On top of a valve actuator's piston, one part has to clamp the piston to the stem and carry the red position indicator. Heights are from the top of the piston's upper washer, 18 mm across with a 6.4 mm hole, with the valve shut.

The stainless stem ends at 10.3 mm, with an M6 × 1 thread. The indicator is a plastic rod, 10.5 mm across and 34 mm long, with an M6 × 1 hole 15 mm deep in its foot. It moves inside a clear cap. The cap's flange ends at 52.7 mm, and its inside top is at 69.9 mm. The stroke is 14 mm, and operators should see as much of it as possible above the flange, with nothing showing when shut. A spring with a 27 mm inside diameter surrounds the part.

If the plug sticks, the piston pulls on the stem with 1,390 N, at 10 bar of air. The place is dry, at up to 60 °C. 6,000 a year.

Both jobs lie on one axis, so the part is a long nut with a stud on top. It is cut from 12.7 mm hexagon bar, which brings the spanner flats with it, then tapped at one end and threaded at the other. Brass cuts easily and doesn't seize on the stainless stem.

The body is 18 mm long. That puts the indicator's tip at 52 mm, just below the top of the cap's flange, so nearly all of the 14 mm shows. Lifted, the tip reaches 66 mm and stays 3.9 mm under the cap's top.

The M6 thread is 12 mm deep for the 10.3 mm of stem, so the nut closes on the washer before the stem reaches the end of its thread. A pull of 1,390 N presses on the washer with 1,390 / 107 = 13 MPa.

The stud is 14.6 mm long for a 15 mm hole, with a 2 mm relief at its root, so the indicator seats flat on the hexagon.

CAD program (build123d, mm):

```python
"""Sleeve nut."""

from build123d import *

STEM_TIP_D = 6
NUT_AF = 12.7
NUT_L = 18
NUT_THREAD_L = 12
STUD_D = 6
STUD_L = 14.6


def outline(points):
    """Half section of a round piece from corners (diameter, height) or (diameter, height, corner radius)."""
    with BuildSketch(Plane.XZ) as half:
        Polygon(*[(d / 2, z) for d, z, *_ in points], align=None)
        for d, z, radius in (p for p in points if len(p) == 3):
            fillet(half.vertices().sort_by_distance((d / 2, z, 0))[0], radius)
    return half.sketch


NUT_STUD = [(STUD_D - 1.4, NUT_L + STUD_L), (STUD_D, NUT_L + STUD_L - 0.7), (STUD_D, NUT_L)]
NUT_RELIEF = (STUD_D - 1.5, 2)
NUT_TAP_DRILL, NUT_DRILLED = STEM_TIP_D - 1, NUT_THREAD_L + 2

relief_d, relief_w = NUT_RELIEF
with BuildPart() as nut:
    with BuildSketch():
        RegularPolygon(NUT_AF / 2, 6, major_radius=False)
    extrude(amount=NUT_L)
    revolve(outline([(0, NUT_L + STUD_L), *NUT_STUD[:2], (STUD_D, NUT_L + relief_w), (relief_d, NUT_L + relief_w), (relief_d, NUT_L), (0, NUT_L)]), Axis.Z)
    revolve(outline([(0, 0), (STEM_TIP_D, 0), (STEM_TIP_D, NUT_THREAD_L), (NUT_TAP_DRILL, NUT_THREAD_L), (NUT_TAP_DRILL, NUT_DRILLED), (0, NUT_DRILLED + 0.9)]), Axis.Z, mode=Mode.SUBTRACT)

result = nut.part
```
